- Seats an underwater gripper's 64 mm aluminium tube on a flat plastic crossbar. One per vehicle, 40 a year.
- Datum: the tube's level axis, at the saddle's middle.
- Crossbar: top face 47 mm below the axis, reaching 29 mm ahead of the middle and 49 mm behind it. Two M5 screws come up through it, 18 mm ahead and 18 mm behind, and stand 10 mm proud.
- Two steel band clamps, 12.7 × 0.6 mm, pass round tube and saddle, 35 mm ahead and 35 mm behind.
- Load: 80 N down at the jaws, 230 mm ahead of the middle.
- An upright stands 35 mm to one side of the axis.
- The tube's anodising must not be scratched. Sea water.

The front band's groove starts 28 mm ahead, just inside the crossbar's front edge, so the load tips the saddle over the groove's rear edge. The rear screw then pulls 80 × (230 − 28) / (28 + 18) = 350 N. Over 10 mm of M5 thread that is 350 / (π × 5 × 10) = 2.2 MPa, which acetal holds without inserts. Acetal also takes up little water and is softer than the anodised tube. The block is milled.

It is 92 mm long, so both bands lie on it and are 70 mm apart. At 44 mm wide it cradles the tube over about 80° and leaves 13 mm to the upright. The horns end in lands 1.5 mm wide instead of knife edges.

Under the tube 15 mm of material remains, enough for the threads, which run right through. Two grooves in the base, 14 mm wide and 2 mm deep, let the bands pass under the saddle while it sits flat on the bar.

CAD program (FreeCAD, mm):

```python
"""Gripper saddle. The origin is on the tube's axis, at the saddle's middle; x points down to the crossbar, z ahead along the tube."""

import math
import FreeCAD as App
import Part
from FreeCAD import Vector

X = Vector(1, 0, 0)
Z = Vector(0, 0, 1)

PLATE = 15
BAR_Z = 2
BAR_TOP = BAR_Z + PLATE
BAND_SLOT = 14
HORN_LAND = 1.5

GRIPPER_AT = (-60, -345, 64)
GRIPPER_D = 64

reach = GRIPPER_AT[2] - BAR_TOP
foot = reach - 2
wide = 44
long = 92
bands = (-35, 35)
screws = (-18, 18)

horn = math.sqrt((GRIPPER_D / 2) ** 2 - (wide / 2 - HORN_LAND) ** 2)
saddle = Part.makeBox(reach - horn, wide, long, Vector(horn, -wide / 2, -long / 2))

tube = Part.makeCylinder(GRIPPER_D / 2, long, Vector(0, 0, -long / 2))
tube.rotate(Vector(0, 0, 0), Z, 180)
saddle = saddle.cut(tube)

for z in bands:
    saddle = saddle.cut(Part.makeBox(8, 2 * wide, BAND_SLOT, Vector(foot, -wide, z - BAND_SLOT / 2)))

for z in screws:
    saddle = saddle.cut(Part.makeCylinder(5 / 2, reach - GRIPPER_D / 2 + 0.5, Vector(reach, 0, z), -X))

result = saddle.removeSplitter()
Part.show(result)
```
